The cameras of an underwater vehicle are tilted by a gear motor in an oil-filled housing. This shaft leads the motion out through the seal. Positions count inward from the housing's outer face.

- Outside: the camera carrier has a 14 mm socket from -3 to -23 mm, with a 5 mm cross pin at -15 mm.
- Seal for a 15 mm shaft: 3 to 10 mm.
- Two 6002 bearings (15 mm bore, 9 mm wide): 12 to 21 mm and 33 to 42 mm. The shaft keeps them apart.
- Motor: a flat tongue, 4.95 mm thick and 10.8 mm wide, from 45 to 52 mm, where its round part begins. A bonded ring of 15.05 mm bore surrounds the coupling from 43 to 51 mm.
- Load: 15 N·m, and 200 N across the socket.
- Seawater outside, oil inside.
- 12 a year.

One end of this shaft stands in seawater and a seal lip runs on it, so it is turned from 316, and its seats are ground in line.

The outer end is a shade under 14 mm, to slip into the socket, and stops 1 mm short of its floor. At its cross hole 15 N·m gives about 40 MPa of shear. The 5 mm cross hole is reamed for the pin, which sees 15 / 0.014 = 1.07 kN on each face, or 55 MPa.

From 0 to 21 mm the shaft is 15 mm thick for seal and first bearing, and from 33 to 51 mm for the second bearing and the ring. Between them a 19 mm collar, 12 mm long, is the shoulder for both bearings, so each goes on from its own end.

The inner end has a slot 5 mm wide and 7 mm deep for the motor's tongue. The tongue slides in as the motor is fitted, and the bonded ring keeps the slot from spreading.

CAD program (OpenSCAD, mm):

```openscad
// Tilt shaft.

$fn = 96;

EDGE = 0.5;
FIT = 0.05;
BEARING = [15, 32, 9];  // 6002
TILT_BEARINGS = [12, 33];
// turned steps: diameter, from z, to z
TILT_SHAFT_OUT = [
    [14 - FIT, -22, 0],
    [BEARING[0], 0, 21],
    [19, 21, TILT_BEARINGS[1]],
    [BEARING[0], TILT_BEARINGS[1], 51]
];
TILT_SLOT = [5, 7];
TILT_PIN_Z = -15;
TILT_PIN_D = 5;
eps = 0.01;

// The (radius, z) points of turned steps, each outer corner with its lead-in.
function profile(steps) = [
    for (k = [0 : len(steps) - 1])
        let (
            r = steps[k][0] / 2,
            z0 = steps[k][1],
            z1 = steps[k][2],
            first = k == 0 || steps[k][0] > steps[max(k - 1, 0)][0],
            last = k == len(steps) - 1 || steps[k][0] > steps[min(k + 1, len(steps) - 1)][0]
        )
        each concat(
            first ? [[r - EDGE, z0], [r, z0 + EDGE]] : [[r, z0]],
            last ? [[r, z1 - EDGE], [r - EDGE, z1]] : [[r, z1]]
        )
];

// The half section of turned steps, to be revolved about z.
module section(steps) {
    polygon(concat(
        [[0, steps[0][1]]],
        profile(steps),
        [[0, steps[len(steps) - 1][2]]]
    ));
}

difference() {
    rotate_extrude()
        section(TILT_SHAFT_OUT);

    // slot across the top end
    translate([-10, -TILT_SLOT[0] / 2, TILT_SHAFT_OUT[3][2] - TILT_SLOT[1]])
        cube([20, TILT_SLOT[0], TILT_SLOT[1] + eps]);

    // cross hole for the pin
    translate([0, 0, TILT_PIN_Z])
        rotate([0, 90, 0])
            cylinder(d = TILT_PIN_D, h = 20, center = true);
}
```
